Background: a servo swings the leg of a palm-sized robot, but its own bearings are too small to carry the leg. This part is the hip's shaft. It takes torque from the servo and the leg's weight into two separate ball bearings.

Distances run outward from the inner bearing's inboard face.
- Bearings: 8 mm bore, 12 mm outside, 3.5 mm wide; the pair spans 0 to 8.5 mm. The shaft must be held endwise in both directions and come apart for repair.
- Bearing housing: it stands still. Its nose round the outer bearing is 17 mm across and ends flush with it, at 8.5 mm.
- Servo spline: 25 teeth, 4.95 mm over the tips, 4.45 at the roots, from −1.9 to 1.4 mm. It must receive no side load or thrust. The servo's face is at −1.9 mm.
- Thigh: a round recess, 21.6 mm across, from 8.9 to 10.9 mm; three M2 threads in its floor at radius 7.9 mm, 120° apart, and a central M2 screw from outside.
- Torque: 0.44 N m at stall.
- Yearly need: 600 pieces.

Torque enters through teeth only 0.25 mm high, so the metal matters. If all 25 share the load over 2.7 mm, they see 440 / 2.35 / (25 × 0.25 × 2.7) = 11 MPa. Aluminium 7075-T6 carries that easily, and it turns cleanly and stays light.

The part is a 7.98 mm journal with a 21.4 mm flange, turned from bar. A 9.2 mm shoulder bears on the outer bearing's inner ring, and a wire snap ring in a groove at the other end holds the inner bearing. The groove leaves 1.1 mm of wall over the spline socket.

The socket is cut with a rotary broach, 4 mm deep and 0.04 mm loose, so the horn floats on the spline. A 4.4 mm bore runs on to 5.5 mm to collect the chips. The horn ends 0.3 mm short of the servo and can't push on it.

Three countersunk holes keep the screw heads from standing out of the flange toward the bearings. The middle is tapped M2.

The part in CadQuery (millimetres):

```python
"""Hip horn. The hip's shaft, held in its two bearings by a shoulder and a snap ring. It floats on the spline, so that the servo gets torque only.
z points outward from the horn's end at the servo, which lies 1.6 inboard of the inner bearing's inboard face.
Names ending in _X count from the robot's middle, where that face is at 32.1."""

import math
import cadquery as cq

M2 = 2
M2_CLEAR = 2.2
M2_SUNK = 4.6
LEAD_IN = 0.3
SPLINE_D = 4.95
SPLINE_ROOT = 4.45
SPLINE_TEETH = 25
SPLINE_PLAY = 0.04
HIP_BEARING, HIP_BEARINGS_X = (8, 12, 3.5), (32.1, 37.1)  # two MR128 take the leg's weight, tilt and thrust
HOUSING_NOSE_X = HIP_BEARINGS_X[1] + HIP_BEARING[2]
HORN_X, HORN_FLANGE_X, HORN_D, HORN_T, HORN_SHOULDER_D = 30.5, 41, 21.4, 2, 9.2  # it ends 0.3 off the servo
HORN_SOCKET_L, HORN_BORE, HORN_BORE_L, HORN_MOUTH_D, HORN_SCREW_R, JOURNAL_PLAY = 4, 4.4, 5.5, 5.2, 7.9, 0.02
HORN_SEAT_X = HORN_FLANGE_X + HORN_T
SNAP_RING_WIRE = 0.8
SNAP_RING_GROOVE_R = 0.5
SNAP_RING_X = 31.7
HORN_SCREWS = [(HORN_SCREW_R * math.cos(math.radians(a)), HORN_SCREW_R * math.sin(math.radians(a))) for a in (0, 120, 240)]


def polar(length, angle, start=(0, 0)):
    return (start[0] + length * math.cos(math.radians(angle)), start[1] + length * math.sin(math.radians(angle)))


def drill_z(places, d, z0, z1):
    """Bores along z, to be cut from the part."""
    return cq.Workplane("XY").workplane(offset=z0).pushPoints(places).circle(d / 2).extrude(z1 - z0)


def spline_outline(play):
    """The servo's 25-tooth spline."""
    step = 360 / SPLINE_TEETH
    return [polar((d + play) / 2, (k + share) * step) for k in range(SPLINE_TEETH) for d, share in ((SPLINE_D, 0), (SPLINE_ROOT, 0.5))]


def horn_profile():
    """Radius and height of the horn's outside, from the end that sits on the servo to the face under the thigh."""
    journal, shoulder, flange = (HIP_BEARING[0] - JOURNAL_PLAY) / 2, HORN_SHOULDER_D / 2, HORN_D / 2
    seat, under, end = (x - HORN_X for x in (HOUSING_NOSE_X, HORN_FLANGE_X, HORN_SEAT_X))
    return [(journal - LEAD_IN, 0), (journal, LEAD_IN), (journal, seat), (shoulder, seat), (shoulder, under), (flange, under), (flange, end - LEAD_IN), (flange - LEAD_IN, end)]


outside, end = horn_profile(), HORN_SEAT_X - HORN_X
horn = (
    cq.Workplane("XZ")
    .polyline([(0, HORN_MOUTH_D / 2), (HORN_MOUTH_D / 2, 0), *outside, (0, end)])
    .close()
    .revolve(360, (0, 0, 0), (0, 1, 0))
)
snap_ring_groove = (
    cq.Workplane("XZ")
    .moveTo((HIP_BEARING[0] - SNAP_RING_WIRE) / 2 + SNAP_RING_GROOVE_R, SNAP_RING_X - HORN_X)
    .circle(SNAP_RING_GROOVE_R)
    .revolve(360, (0, 0, 0), (0, 1, 0))
)
horn = horn.cut(snap_ring_groove)
horn = horn.cut(drill_z([(0, 0)], M2, 0, end))
horn = horn.cut(drill_z([(0, 0)], HORN_BORE, 0, HORN_BORE_L))  # with room for the broach's chips

# 25-tooth servo spline, 4.95
horn = horn.cut(cq.Workplane("XY").polyline(spline_outline(SPLINE_PLAY)).close().extrude(HORN_SOCKET_L))

flange_underside = cq.Plane(origin=(0, 0, HORN_FLANGE_X - HORN_X), xDir=(1, 0, 0), normal=(0, 0, -1))
horn = (
    horn.copyWorkplane(cq.Workplane(flange_underside))
    .pushPoints(HORN_SCREWS)
    .cskHole(M2_CLEAR, M2_SUNK, 90, depth=HORN_T)
)

result = horn
```
